Between a robot's wrist and its tool sits a metal spring body whose bending we measure. It must show a 10 N push along its axis, yet survive 96 N m in an emergency stop. 4,000 a year.

Datum: the centre of the face toward the tool.
- Outer fixing: a 76 mm bore, six M4 screws on a 67 mm circle, 15° either side of 60°, 180° and 300°, and a 4 mm pin at 0°.
- Inner fixing: the tool flange's 32 mm boss with a 14 mm spigot, 3 mm long; six M4 screws on a 24 mm circle from 0°, and a 4 mm pin at 30°.
- Behind: a circuit board on three M3 posts at radius 32.5, at 60°, 180° and 300°.
- Gauges: three bought foils, 12 × 5.5 mm, each with two full bridges, one for bending along the axis and one for bending across it, whose grids lie 4.5 mm either side of its middle. Gauge factor 2, supply 2.5 V.

Up to 10 mm thick.

The body must bend enough to read and not yield in a stop. Three spokes between a stiff hub and a stiff rim do both, and three gauges then give all six components of the load.

Each spoke is 6 mm wide and 13 mm long, just enough for the foil, and 8 mm thick. A push of 10 N puts 3.3 N on each. At the grids that is 3.3 × 4.5 / 64 = 0.23 MPa, or 3.3 millionths of strain, and a signal of 16 µV. That is small, and the electronics must be tested with it.

Thinner spokes would read better but bear less. In a stop, the worst spoke takes 2 × 96 / (3 × 0.0225) = 2.8 kN, which gives about 290 MPa. 7075-T6 yields near 500, so I choose it.

A disc is turned, and three windows with 3 mm corners are milled through it. Hub and rim are 9 mm wide, for their screws and pins.

The model, in build123d:

```python
"""Force sensor. The origin is the centre of the face toward the wrist and z points to the tool, so the brief's datum lies at z = 8."""

import functools
import math
from build123d import *

THREADS = {2: (0.4, 2.2, 3.8, 1.5), 2.5: (0.45, 2.7, 4.5, 2), 3: (0.5, 3.4, 5.5, 2.5), 4: (0.7, 4.5, 7, 3), 5: (0.8, 5.5, 8.5, 4), 6: (1, 6.6, 10, 5), 8: (1.25, 8.5, 13, 6)}
LEAD_IN = 0.5
SLIP = 0.035
SENSOR_THICKNESS = 8
SENSOR_R = 38
SENSOR_RIM_R = 29
SENSOR_HUB_R = 16
SPOKE_WIDTH = 6
SPOKE_FILLET = 3
SENSOR_BOLT_R = 33.5
HUB_BOLT_R = 12
TOOL_POST_R = 32.5
SPOKES = (60, 180, 300)
HUB_PILOT_R = 7
SENSOR_DOWEL_D = 4
SENSOR_DOWELS = [(HUB_BOLT_R, 30), (SENSOR_BOLT_R, 0)]
GAUGE_R = (SENSOR_HUB_R + SENSOR_RIM_R) / 2


def polar(r, angle, z=0):
    return Vector(r * math.cos(math.radians(angle)), r * math.sin(math.radians(angle)), z)


def spaced(count, start=0):
    return [start + 360 * k / count for k in range(count)]


def section(corners):
    """A half section through corners (r, z); a third number rounds the corner, or chamfers it if it is negative."""
    with BuildSketch(Plane.XZ) as half:
        with BuildLine():
            Polyline([tuple(c[:2]) for c in corners], close=True)
        make_face()
        for r, z, size in (c for c in corners if len(c) > 2):
            corner = half.vertices().sort_by_distance((r, z, 0))[0]
            fillet(corner, size) if size > 0 else chamfer(corner, -size)
    return half.sketch


def turned(corners):
    with BuildPart() as body:
        revolve(section(corners), Axis.Z)
    return body.part


def ring(inner, outer, z0, z1):
    return [(inner, z0), (outer, z0), (outer, z1), (inner, z1)]


def hole(at, along, d, depth, **more):
    return dict(at=tuple(at), along=tuple(along), d=d, depth=depth, **more)


def tapped(at, along, thread, length, pitch=None):
    fine = {"pitch": pitch} if pitch else {}
    pitch = pitch or THREADS[thread][0]
    return hole(at, along, thread - pitch, length + 2 * pitch, tap=thread, tap_depth=length, **fine)


def reamed(at, along, d, depth):
    return hole(at, along, round(d - 0.2, 1), depth, ream=d)


def drills(holes):
    """What a list of holes takes away: drill, point, thread and countersink."""
    cutters = []
    for h in holes:
        r, depth = h.get("ream", h["d"]) / 2, h["depth"]
        mouth = [(r, 0)]
        if "tap" in h:
            mouth = [(h["tap"] / 2, 0), (h["tap"] / 2, h["tap_depth"]), (r, h["tap_depth"])]
        elif "countersink" in h:
            mouth = [(h["countersink"] / 2, 0), (r, h["countersink"] / 2 - r)]
        point = 0 if h.get("angle") == 180 else 0.6 * r
        cutters.append(Plane(h["at"], z_dir=h["along"]).location * drill_shape(((0, 0), *mouth, (r, depth), (0, depth + point))))
    return cutters


drill_shape = functools.cache(turned)
UP = (0, 0, 1)
RIM_BOLTS = [angle + side for angle in SPOKES for side in (-15, 15)]
HUB_BOLTS = spaced(6)
SENSOR_BLANK = [(r, z, -LEAD_IN) for r, z in ring(HUB_PILOT_R, SENSOR_R - SLIP, 0, SENSOR_THICKNESS)]
SENSOR_DOWEL_HOLES = [reamed(polar(r, angle), UP, SENSOR_DOWEL_D, SENSOR_THICKNESS + 1.5) for r, angle in SENSOR_DOWELS]
SENSOR_HOLES = [*(hole(polar(r, angle), UP, THREADS[4][1], SENSOR_THICKNESS + 0.3) for r, angles in ((SENSOR_BOLT_R, RIM_BOLTS), (HUB_BOLT_R, HUB_BOLTS)) for angle in angles),
                *(tapped(polar(TOOL_POST_R, angle), UP, 3, SENSOR_THICKNESS + 1) for angle in SPOKES)]


def sensor_windows():
    with BuildSketch() as windows:
        Circle(SENSOR_RIM_R)
        Circle(SENSOR_HUB_R, mode=Mode.SUBTRACT)
        for angle in SPOKES:
            with Locations(polar(GAUGE_R, angle)):
                Rectangle(20, SPOKE_WIDTH, rotation=angle, mode=Mode.SUBTRACT)
        fillet([v for v in windows.vertices() if abs(v.Y) > 0.01], SPOKE_FILLET)
    return windows.sketch


with BuildPart() as sensor:
    revolve(section(SENSOR_BLANK), Axis.Z)
    extrude(sensor_windows(), SENSOR_THICKNESS, dir=UP, mode=Mode.SUBTRACT)
    add(drills(SENSOR_HOLES + SENSOR_DOWEL_HOLES), mode=Mode.SUBTRACT)

result = sensor.part
```
